The roof of a small lunar rover needs thermal insulation on its underside. Take the middle of the roof as datum, with y to the rear.

A raised rim, 53 mm wide in x and 55 mm long in y, surrounds an opening in the middle and must stay free. The roof reaches from y −53 to the inside of the back at y 52.

The roof belongs to a shell that slides over the finished chassis from behind. As it does so, two chassis walls pass close under the roof with their inner faces at x ±45, and other parts pass 3 mm below it. The insulation must not catch on any of them. Five a year.

A flat sheet bonded under the roof is enough, so this is 0.5 mm foam, laser-cut without a die. At 0.5 mm it leaves 2.5 mm above the parts that pass below.

The sheet is 88 mm wide, which keeps each edge 1 mm from the walls while the shell slides on. It runs from y −45 to y 51 and stops 1 mm short of the back. The opening is 54 x 56 mm, 0.5 mm clear of the rim on every side, so the sheet drops over the rim and is located by it. Outer corners have a 2 mm radius and inner ones 1 mm, so that the thin foam does not tear from a sharp corner.

CAD program (CadQuery, mm):

```python
"""Deck blanket. Under the roof."""

import cadquery as cq

SHELL_L = 106
BLANKET_T = 0.5
HEAD_W = 47
HEAD_L = 49
HEAD_LEDGE = 1.5
CASE_Y = 40
WALL_T = 3
WALL_OUT_X = 48
WALL_X = WALL_OUT_X - WALL_T


def oblong(x0, x1, y0, y1, height, radius):
    """A plate on the XY plane with rounded corners."""
    return (
        cq.Workplane("XY")
        .center((x0 + x1) / 2, (y0 + y1) / 2)
        .rect(x1 - x0, y1 - y0)
        .extrude(height)
        .edges("|Z")
        .fillet(radius)
    )


def round_head(grown, height, radius):
    return oblong(-HEAD_W / 2 - grown, HEAD_W / 2 + grown, -HEAD_L / 2 - grown, HEAD_L / 2 + grown, height, radius)


blanket = oblong(1 - WALL_X, WALL_X - 1, -CASE_Y - 5, SHELL_L / 2 - 2, BLANKET_T, 2)
blanket = blanket.cut(round_head(2 * HEAD_LEDGE + 0.5, BLANKET_T, 1))

result = blanket
```
